- Two straps hold a rehabilitation glove on the hand. This part fastens the free end of each to the loop-pile cloth beneath, and lets go when peeled.
- Wrist strap: 21 mm wide, its end rounded at 10 mm radius. The part's centre lies on the strap's centre line, 9 mm from the end.
- Thumb strap: also 21 mm wide at its rounded end, with the part's centre 17 mm from that end.
- Nothing may stick out past a strap's edge, where it would scratch skin or snag in the parcel.
- Load: a hand-tight strap, taken as 10 N along the cloth.
- Needed: 40,000 a year, the same part for both straps.

Nylon hook tape, 1 mm thick, grips the loops directly, and a steel-rule die cuts it in one stroke.

The wrist strap sets the size. Across its 21 mm I use 18 mm, which leaves 1.5 mm of cloth on either side. Along it I use 13 mm, so the patch stops 2.5 mm short of the end.

There the strap is already rounding off and is only about 14 mm wide, so square corners would stick out. Corners of 4 mm radius stay inside the edge. They also leave no sharp point to lift when the strap is peeled.

About 220 mm² of hooks remain. At 10 N that is 4.5 N/cm² in shear, to be confirmed by a pull test on the chosen tape. On the thumb strap the same patch is turned, with its 18 mm along the strap.

CAD program (CadQuery, mm):

```python
"""Hook patch."""

import cadquery as cq

HOOK = 1
PATCH_SIZE = (18, 13)

result = cq.Workplane("XY").rect(*PATCH_SIZE).extrude(-HOOK).edges("|Z").fillet(4)
```
